A robot's 45 kg battery slides out sideways for service, and a small catch must stop it before it drops, then let it go on purpose. The catch sits on the vertical edge of the bed, at an M6 thread. From that thread, the battery's 8 mm thick sliding foot passes 14 mm to one side, between 1.5 mm below and 6.5 mm above it; the pack's body begins 22 mm away on that side. With the battery home, an ear of it lies 14 mm away on the other side and a bar 9.5 mm above. Allow for a pull of 300 N. One per robot, 120 a year.

A flat finger on one screw is enough: tight, it blocks the foot; loosened, it swings aside.

It is 30 x 14 x 5 mm with the hole 5 mm off centre. The long end reaches 20 mm, so it overlaps the foot by 6 mm and stays 2 mm from the pack's body. The short end leaves 4 mm to the ear, and the 14 mm height leaves 2.5 mm under the bar. Turned upright, it clears the foot by 7 mm.

The foot pushes about 17 mm from the screw. Across the 6.6 mm hole that gives 300 x 17 / (7.4 x 5²/6) = 165 MPa, within S235. The screw feels about 300 x 27 / 10 = 810 N, little for M6.

The plate is laser-cut and tumbled, since hands pass close to it, then zinc plated.

The model, in CadQuery:

```python
"""Battery catch."""

import cadquery as cq

BATTERY = (660, 180, 190)
BATTERY_PLAY = 2
CATCH, CATCH_SCREW_Y = (30, 14, 5), 112  # stops the foot, with a third of the pack still in; loosened, it swings aside
CLEAR = {3: 3.4, 4: 4.5, 5: 5.5, 6: 6.6, 8: 9, 10: 11, 12: 13.5}

CATCH_Y = BATTERY[1] / 2 + BATTERY_PLAY + CATCH[0] / 2


def make_battery_catch():
    return (
        cq.Workplane("XY")
        .box(*CATCH, centered=(True, True, False))
        .edges("|Z")
        .fillet(3)
        .translate((CATCH_Y - CATCH_SCREW_Y, 0, 0))
        .faces(">Z")
        .workplane(origin=(0, 0, 0))
        .hole(CLEAR[6])
    )


result = make_battery_catch()
```
